An energy chain brings cables and air to a measuring machine's carriage. This part holds the chain's moving end behind it. Datum: the carriage's rear face is y = 0, with y pointing back; z = 0 is the face that the chain's end tab is screwed up against; x runs along the travel; mm.

- The carriage has two M4 threads at x ±16, z −19.
- The tab takes two M4 screws from below, at x 0, y 43.5 and 61.5.
- The chain is 38 wide, centred on y 52.5, and hangs 19.3 below the tab's seat.
- Chain and cables pull about 10 N in any direction.
- The screws must go in without a spanner on top.
- 60 a year.

Two faces at right angles and four holes make this a folded angle. It is laser-cut from 3.04 mm DC01 and bent once, then zinc plated.

The level arm is 72 mm long, just enough to cover the chain's far side at y 71.5. It is 50 mm wide. With 10 N at the chain's middle, 52.5 mm out, it bends 0.02 mm, so the chain keeps its lane.

The other flange hangs down 32 mm against the carriage, with 4.5 mm clearance holes for its two screws. It points down because the threads lie below the seat; the chain starts 30 mm behind the flange and leaves room for a key.

Sheet this thin holds too little M4 thread. The arm has two 5.4 mm holes for clinch nuts pressed in from above, and the tab's screws then need only a key from below.

The part in CadQuery (millimetres):

```python
"""Loop bracket. Here z = 0 is the arm's upper face, 3.04 above the tab's seat."""

import cadquery as cq

CLEAR = {3: 3.4, 4: 4.5, 5: 5.5, 6: 6.6, 8: 9, 10: 11}  # ISO 273, medium
BRACKET_SHEET = 3.04
CLINCH = {3: (4.2, 6.3, 1.5), 4: (5.4, 7.9, 2)}  # hole, body and height of a clinch nut
REACH = 40
CHAIN_SCREWS = [(0, -9), (0, 9)]
BEAM_W = 95
X_CHAIN_Y = 140
CARRIAGE_W = BEAM_W + 2 * REACH
LOOP_BRACKET_W, LOOP_BRACKET_L, LOOP_BRACKET_H = 50, 72, 32
LOOP_BRACKET_SCREWS, X_CHAIN_SEAT = [(-16, -22), (16, -22)], (0, X_CHAIN_Y - CARRIAGE_W / 2, 0)

bracket = (
    cq.Workplane("YZ")
    .moveTo(LOOP_BRACKET_L, 0)
    .lineTo(2 * BRACKET_SHEET, 0)
    .tangentArcPoint((-2 * BRACKET_SHEET, -2 * BRACKET_SHEET))
    .lineTo(0, -LOOP_BRACKET_H)
    .lineTo(BRACKET_SHEET, -LOOP_BRACKET_H)
    .lineTo(BRACKET_SHEET, -2 * BRACKET_SHEET)
    .tangentArcPoint((BRACKET_SHEET, BRACKET_SHEET))
    .lineTo(LOOP_BRACKET_L, -BRACKET_SHEET)
    .close()
    .extrude(LOOP_BRACKET_W / 2, both=True)
)

screw_holes = (
    cq.Workplane("XZ")
    .pushPoints(LOOP_BRACKET_SCREWS)
    .circle(CLEAR[4] / 2)
    .extrude(-BRACKET_SHEET)
)
clinch_holes = (
    cq.Workplane("XY", origin=X_CHAIN_SEAT)
    .pushPoints(CHAIN_SCREWS)
    .circle(CLINCH[4][0] / 2)
    .extrude(-BRACKET_SHEET)
)

result = bracket.cut(screw_holes).cut(clinch_holes)
```
